- Carries a tricopter's tail rotor behind the body, with a tilting shaft turning inside.
- Datum: the front clamp's centre, measured rearward.
- Two clamps, each 10 mm wide, at 0 and 33 mm. Their screws stand 13 mm to either side of the axis, and a plate lies 10.5 mm above it.
- The rear clamp has a 2.8 mm peg on top to stop sliding.
- Bearing housings are bonded into both ends, with shoulders at -5.5 and 241.5 mm and spigots 16.2 mm across and 8 mm long.
- A collar for two braces grips at 231 mm.
- Inside runs a 10.5 mm shaft.
- The rotor lifts up to 9.5 N at 263 mm. Count on no help from the braces.
- Visible, outdoors. 100 a year.

Drawn aluminium tube does this job with a saw cut and one hole. I use 18 × 0.8 mm: its 16.4 mm bore leaves 0.1 mm round the spigots for adhesive, and its 9 mm radius passes under the plate.

The weakest section is the peg's hole in the rear clamp, where the rotor's lift makes 9.5 × 230 = 2,185 N mm. The holed tube has a section modulus of about 149 mm³, which gives 15 MPa, and perhaps three times that at the hole's edge. The alloy yields at about 240 MPa, so a thicker wall would only add mass to the tail.

The hole is 3 mm wide and goes through the top wall only. It lies 38.5 mm from the front end and is drilled in a jig. The tube is sawn to 247 mm, the distance between the housings' shoulders. Anodising protects and colours it.

CAD program (CadQuery, mm):

```python
"""Tail boom. Its front end is z = 0, 5.5 mm ahead of the front clamp's centre; z points rearward and -y up.

BOOM_FROM, BOOM_TO and SADDLE_YS are measured from a point 220 mm ahead of that centre.
"""

import cadquery as cq

BOOM_D = 18
BOOM_WALL = 0.8
BOOM_FROM = 214.5
BOOM_TO = 461.5
SADDLE_YS = (220, 253)
PEG_D = 3

boom = (
    cq.Workplane("XY")
    .circle(BOOM_D / 2)
    .circle(BOOM_D / 2 - BOOM_WALL)
    .extrude(BOOM_TO - BOOM_FROM)
)
peg_hole = (
    cq.Workplane("XZ", origin=(0, -BOOM_D / 2, SADDLE_YS[1] - BOOM_FROM))
    .circle(PEG_D / 2)
    .extrude(-BOOM_D / 2)
)

result = boom.cut(peg_hole)
```
